Left lower leg of a walking robot, one a year. It hangs from the knee and carries the foot. Depths are from the knee pin.

1. The knee's tongue enters from above as a 21.8 mm square plug, down to 58 mm, with M4 screws from both sides at 50 mm.
2. The ankle's plug, also 21.8 mm square, enters from below up to 243 mm, with M4 screws from both sides at 263 mm. The ankle's axis crosses at 292 mm.
3. A spring bar sits on the rear face at 252 mm, on two M4 screws 11 mm apart.
4. A lead enters at 70 mm on one side and leaves at 212 mm on the other, through 12 mm grommets.
5. The thigh is 25 mm square and ends 14 mm below the pin. The knee folds by 60°.
6. A knee strike bends the leg with up to 34 N m, fore and aft.

Both plugs are 21.8 mm square, so a 25 mm tube with a 1.5 mm wall suits them: its 22 mm bore leaves 0.1 mm a side, a good gap for epoxy. The bond then carries the moment, and the screws only locate. I saw the tube from 6063 extrusion and mill the holes.

It starts 21 mm below the pin. The thigh's lower corner is √(12.5² + 14²) = 18.8 mm from the pin, so the two tubes can't touch at any bend. It ends at 288 mm, just above the ankle's axis.

The wire holes lie in the side walls, near the neutral line for fore-and-aft bending. At the upper one 34 N m makes 34 MPa, so the thin wall is enough. Both go straight through, which lets the lead change sides.

The two spring bar holes pierce the rear wall only. Nothing on the leg needs a further opening, and one in a single side wall would cost a cut and make the left and right tubes differ. The side walls are therefore alike, and one part serves both legs.

The model, in CadQuery:

```python
"""Shank."""

import cadquery as cq

TUBE, TUBE_R = 25, 1
WALL = 1.5
PAIR = 5.5
WIRE_HOLE = 12
CLEAR = {1.6: 1.8, 3: 3.4, 4: 4.5, 5: 5.5, 6: 6.6}  # ISO 273
KNEE_DEPTH = 300
SHANK_TOP, SHANK_END, SHANK_HOLES, TONGUE_SCREW, ANKLE_SCREW = 321, 588, (370, 512), 350, 563
BAR_DEPTH = 552


def tube(low, high):
    bore = cq.Workplane("XY", origin=(0, 0, low)).rect(TUBE - 2 * WALL, TUBE - 2 * WALL).extrude(high - low)
    return (
        cq.Workplane("XY", origin=(0, 0, low))
        .rect(TUBE, TUBE)
        .extrude(high - low)
        .edges("|Z")
        .fillet(TUBE_R)
        .cut(bore)
    )


def make_shank():
    """The same tube serves both legs; it hangs below the knee's pin."""
    left = cq.Workplane("XZ", origin=(0, -TUBE / 2, 0))
    rear = cq.Workplane("YZ", origin=(TUBE / 2, 0, 0))
    return (
        tube(KNEE_DEPTH - SHANK_END, KNEE_DEPTH - SHANK_TOP)
        .copyWorkplane(left)
        .pushPoints([(0, KNEE_DEPTH - depth) for depth in SHANK_HOLES])
        .hole(WIRE_HOLE)
        .copyWorkplane(left)
        .pushPoints([(0, KNEE_DEPTH - TONGUE_SCREW), (0, KNEE_DEPTH - ANKLE_SCREW)])
        .hole(CLEAR[4])
        .copyWorkplane(rear)
        .pushPoints([(dy, KNEE_DEPTH - BAR_DEPTH) for dy in (-PAIR, PAIR)])
        .hole(CLEAR[4], WALL)
    )


result = make_shank()
```
